- Start button of a floor robot: it passes a finger's press to a small switch below.
- 200,000 a year.
- Datum: button's centre, z = 0 on the underside of the top panel, z up. The panel's top is at z = 2.5.
- A frame guides the button. Its opening is 21.4 x 18.4 mm at z = -1.2, with bowed sides and round corners, and narrows by 1 degree a side upward to z = 2.7.
- The frame's underside, at z = -1.2, must keep the button in. The button goes in from below.
- Switch plunger: 3.5 mm across, top at z = -2.5, stroke 0.25 mm, force 1.6 N. It must never be held down at rest.
- Screw bosses limit the room below the panel to x = ±14.5.
- People press anywhere on the button, also near its edge.

The switch moves only 0.25 mm, so the button must be stiff and sit close to its plunger. It is a hollow cap in polycarbonate, with a 1.5 mm top and 1.4 mm walls, moulded in its own colour.

A post 3 mm thick hangs from the middle and ends at z = -2.5, just on the plunger. A 24 x 21 mm flange at the foot is too wide for the opening and keeps the cap in. At rest it lies 0.4 mm below the frame, so moulding tolerances can't hold the switch down.

A solid post would be twice as thick as the top, and would leave a sink mark in the middle of the visible face. So a 1.5 mm hole runs from its foot up to z = 1.3, which leaves it a wall of 0.7 to 0.8 mm, about half the top's thickness.

A press near the edge still works: the cap tilts until the far side of the flange meets the frame, and then works the switch as a lever.

The head is 0.2 mm clear of the opening all round, with the same 1 degree of taper. It stands 0.3 mm above the panel, with a 0.4 mm rounded edge, so a finger finds it.

CAD program (build123d, mm):

```python
"""Button. The brief's z = 0 lies at z = CEILING = 73.5 here."""

import math
from build123d import *

WALL = 2
DRAFT = 1
PLAY = 0.2
ADD = Mode.ADD
CUT = Mode.SUBTRACT
TOP = 76
FILM = 0.5
SHELL_TOP = TOP - FILM
CEILING = SHELL_TOP - WALL
BEZEL_SIZE = (24, 21)
BEZEL_W = 1.3
BEZEL_UNDER, BUTTON_FREE = CEILING - 1.2, 0.4  # free play keeps the switch from being held down
BUTTON_BOARD_TOP = 66


def tan(degrees):
    return math.tan(math.radians(degrees))


def prism(plan, z0, z1, taper=0, mode=ADD):
    """The plan at height z0, extruded to z1. Its sides lean in by taper on the way."""
    neutral, solids = Plane((0, 0, z0), z_dir=(0, 0, z1 - z0)), []
    for face in plan.faces():
        solid = Solid.extrude(face.moved(Pos(Z=z0)), (0, 0, z1 - z0))
        solids.append(solid.draft([f for f in solid.faces() if abs(f.normal_at().Z) < 0.5], neutral, taper) if taper else solid)
    add(solids, mode=mode)


def peg(d, z0, z1, taper=0, mode=ADD):
    """A round boss or hole of diameter d at z0, which narrows by taper toward z1."""
    base, h = Plane((0, 0, z0), z_dir=(0, 0, z1 - z0)), abs(z1 - z0)
    add(Solid.make_cone(d / 2, d / 2 - h * tan(taper), h, base) if taper else Solid.make_cylinder(d / 2, h, base), mode=mode)


def button_plan(grow=0):
    """The bezel's outline: four bowed sides and round corners."""
    a, b = (size / 2 + grow for size in BEZEL_SIZE)
    x, y = a - 1.5, b - 1.5
    with BuildSketch() as plan:
        with BuildLine():
            for way in (1, -1):
                ThreePointArc((way * x, -y), (way * a, 0), (way * x, y))
                ThreePointArc((-x, way * y), (0, way * b), (x, way * y))
        make_face()
        fillet(plan.vertices(), 4.5 + grow)
    return plan.sketch


BUTTON_FOOT = BEZEL_UNDER - BUTTON_FREE - 1.2

with BuildPart() as button:
    prism(button_plan(-BEZEL_W - PLAY), BEZEL_UNDER - BUTTON_FREE, TOP + 0.3, DRAFT)
    fillet(button.edges().group_by(Axis.Z)[-1], 0.4)
    prism(button_plan(), BUTTON_FOOT, BEZEL_UNDER - BUTTON_FREE)
    prism(button_plan(-BEZEL_W - PLAY - 1.4), BUTTON_FOOT, TOP - 1.2, DRAFT, CUT)
    peg(3, TOP - 1.2, BUTTON_BOARD_TOP + 5, DRAFT)
    peg(1.5, BUTTON_BOARD_TOP + 5, TOP - 1.2, DRAFT, CUT)  # a solid post would leave a sink mark in the top

result = button.part
```
